A double-acting piston drives a gripper's wedge through 20 mm. Datum: the end face of the wedge's shank, positive towards the rear cover.

- Ø130 bore, 8 bar either way, O-ring 124.5 x 3.
- Shank: Ø30.96 pilot, 1.5 mm long, with a seal in its end face. It is held by a countersunk M10 screw with a 6.2 mm high head, and clocked by a 3 mm pin at r 12, 2 mm proud.
- Forward stop: a Ø44 boss whose top is then at -1.5; the cylinder floor lies at -7.5.
- Rear stop: the cover's face, then at +5.5, with a Ø67 recess 3 mm deep.
- Magnetic switches outside the bore, at 75 and 315° from one jaw, must see the piston at both ends. At the forward stop they reach down only to -0.5.
- The pin may end up facing any of three jaws, 120° apart.

Between the two stops there is little height, so the piston is folded round its neighbours. A Ø46 dish, 5.5 mm deep, takes the boss. A Ø66 crown, 2.5 mm high, enters the cover's recess. Without the crown the hub would be 5.5 mm thick, less than the screw's head; with it the hub is 8 mm.

7075-T6 keeps the moving mass low. Rim, seal groove and shank seat are turned in one chucking so that they run true. The piece is hard anodised because it slides directly in the bore; the seat is masked.

The rim is Ø129.86. The land ahead of the seal, 4.2 mm long after its chamfer, guides it. The groove, Ø125 and 4 mm wide, squeezes the 3 mm cord by 0.5 mm.

Three magnet pockets, 120° apart, serve the switches whichever jaw the pin faces. They sit in the rear face, so they are still beside the switches at the forward stop.

The model, in build123d:

```python
"""Piston. Origin: the middle of its rod side, level with the rim's front; the shank's end face lies at Z = 7, and Z points to the rear cover. The dish stops on the housing's boss, the ring round the crown on the rear cover."""

from build123d import *

JAW_ANGLES = (0, 120, 240)
PISTON_STROKE = 20
BORE_D = 130
PISTON_PLAY = 0.14
SEAM_Z = 74.5
BREAK = 0.3
BOSS_Z = 44.5
SPIGOT_L = 3
SINK = 0.2  # screw heads and magnets lie this far under the faces of rear cover and piston
C_ANGLES = (75, 315)
PILOT_D = 31
PILOT_L = 1.5
PIN_R = 12
RIM_T, RIM_EDGE, DISH_D, STOP_D, STOP_T = 11.5, 0.8, 46, 100, 12.5
CROWN_D = 66
CROWN_H = 2.5
PISTON_GROOVE_D, PISTON_GROOVE_W, LAND = 125, 4, 5  # the land before the seal guides it
PIN_SOCKET_D, PIN_SOCKET = 3.3, 2.5
PISTON_T = STOP_T + CROWN_H
RIM_Z = SEAM_Z - SPIGOT_L - STOP_T
DISH_DEPTH = BOSS_Z + PISTON_STROKE - RIM_Z
MAGNET_D, MAGNET_H, MAGNET_R, MAGNET_PLAY = 8, 4, 56, 0.1  # in the rear face, so that they stay beside the magnetic switches' grooves over the whole stroke
MAGNET_ANGLES = [C_ANGLES[0] + a for a in JAW_ANGLES]
CLEAR = {3: 3.4, 6: 6.6, 10: 11}
HEAD = 2.24
LOW = (Align.CENTER, Align.CENTER, Align.MIN)
HIGH = (Align.CENTER, Align.CENTER, Align.MAX)


def around(r, angles, z=0):
    """Places on a circle, each with its X pointing outward."""
    return [Rot(0, 0, a) * Pos(r, 0, z) for a in angles]


def turned(profile):
    """A solid of revolution about Z from (radius, height) corners."""
    with BuildPart() as solid:
        with BuildSketch(Plane.XZ):
            Polygon(*profile, align=None)
        revolve(axis=Axis.Z)
    return solid.part


rim, root, seat = (BORE_D - PISTON_PLAY) / 2, PISTON_GROOVE_D / 2, PILOT_D / 2
with BuildPart() as piston:
    add(turned([(0, DISH_DEPTH + PILOT_L), (seat, DISH_DEPTH + PILOT_L), (seat, DISH_DEPTH + BREAK), (seat + BREAK, DISH_DEPTH),
                (DISH_D / 2, DISH_DEPTH), (DISH_D / 2, 0), (rim - RIM_EDGE, 0), (rim, RIM_EDGE),
                (rim, LAND), (root, LAND), (root, LAND + PISTON_GROOVE_W), (rim, LAND + PISTON_GROOVE_W), (rim, RIM_T - RIM_EDGE), (rim - RIM_EDGE, RIM_T),
                (STOP_D / 2, RIM_T), (STOP_D / 2, STOP_T), (CROWN_D / 2, STOP_T), (CROWN_D / 2, PISTON_T), (0, PISTON_T)]))
    with Locations((0, 0, PISTON_T)):
        CounterSinkHole(CLEAR[10] / 2, HEAD * 10 / 2 + SINK, counter_sink_angle=90)
    with Locations(around(MAGNET_R, MAGNET_ANGLES, RIM_T)):
        Cylinder((MAGNET_D + MAGNET_PLAY) / 2, MAGNET_H + SINK, align=HIGH, mode=Mode.SUBTRACT)
    with Locations((PIN_R, 0, DISH_DEPTH + PILOT_L)):
        Cylinder(PIN_SOCKET_D / 2, PIN_SOCKET, align=LOW, mode=Mode.SUBTRACT)

result = piston.part
```
